- Carries the roller that tightens a rover's track belt.
- Datum: hinge axis, 2.5 mm above the arm's top face; distances forward from it, and sideways from the belt's middle.
- Hinge: bought, 50 mm wide, 8 mm knuckle; M4 holes at 15 mm on the middle line, and at 35 mm, 17 mm to each side.
- Roller strap: under the arm, two M5 screws at 150 mm, 14 mm to each side.
- Tension screw: M12, presses down on the arm at 130 mm.
- Worst load, reversing: 152 N on the roller axle, 68.5 mm below the hinge axis, pointing 68° up from forward.
- Swings up 12.5° when slack.
- A side panel begins 216 mm ahead.
- Two a year, one for each side.

The arm is a lever between hinge, screw and roller. Moments about the hinge give the screw force: (141 x 150 + 57 x 68.5) / 130 = 193 N. The hinge then pushes up on the arm with 52 N, and the arm bends most under the screw, by about 7 N m.

A flat aluminium plate, 4 mm thick and 50 mm wide like the hinge, has 50 x 4² / 6 = 133 mm³ there, so it sees 53 MPa. That leaves ample margin in 6061-T6, with no need for folds or ribs. It is laser cut with all its holes.

The rear end stops 6 mm from the hinge axis and so clears the knuckle by 2 mm. The front edge is slanted, ending 167 mm out on one side and 194 mm on the other. A flat plate can be turned over, so one shape serves both tracks. Two more 5.5 mm holes lie at 56 mm.

The model, in CadQuery:

```python
"""Tension arm. Drawn for the near side, with its outer edge at -y; turned over, it serves the far side.

x runs forward, and the hinge axis lies at x = -256, z = 6.5; z = 0 is the arm's underside, y = 0 the belt's middle.
"""

import cadquery as cq

THICK_PLY = 15
PLATE = 4
CLEAR = {2.9: 3.2, 3: 3.4, 3.5: 3.8, 4: 4.5, 5: 5.5, 6: 6.6, 10: 10.5}
TAIL_X = -246
TAIL_BACK = TAIL_X - THICK_PLY
ROLLER = (-106, 230)
SLOT_RAIL_W, SLOT_PITCH = 40, 20  # 20 x 40 slotted section, slot 6
SLOT_RAIL_X = TAIL_BACK - SLOT_RAIL_W / 2
SLOTS_X = (SLOT_RAIL_X - SLOT_PITCH / 2, SLOT_RAIL_X + SLOT_PITCH / 2)
ARM_W, ARM_X = 50, (-250, -89, -62)  # rear end, outer and inner front corner
LEAF_HOLES = [(35, -17), (35, 17), (15, 0)]
HINGE_X = SLOTS_X[0] + LEAF_HOLES[0][0]
ARM_SPARES = [(-200, -15), (-200, 15)]
STRAP_SCREWS = (-14, 14)


arm = (
    cq.Workplane("XY")
    .polyline([(ARM_X[0], -ARM_W / 2), (ARM_X[1], -ARM_W / 2), (ARM_X[2], ARM_W / 2), (ARM_X[0], ARM_W / 2)])
    .close()
    .extrude(PLATE)
    .edges("|Z")
    .fillet(2)
)
arm = (
    arm.faces(">Z")
    .workplane(origin=(0, 0, PLATE))
    .pushPoints([(HINGE_X + x, y) for x, y in LEAF_HOLES])
    .hole(CLEAR[4])
    .pushPoints(ARM_SPARES + [(ROLLER[0], y) for y in STRAP_SCREWS])
    .hole(CLEAR[5])
)

result = arm
```
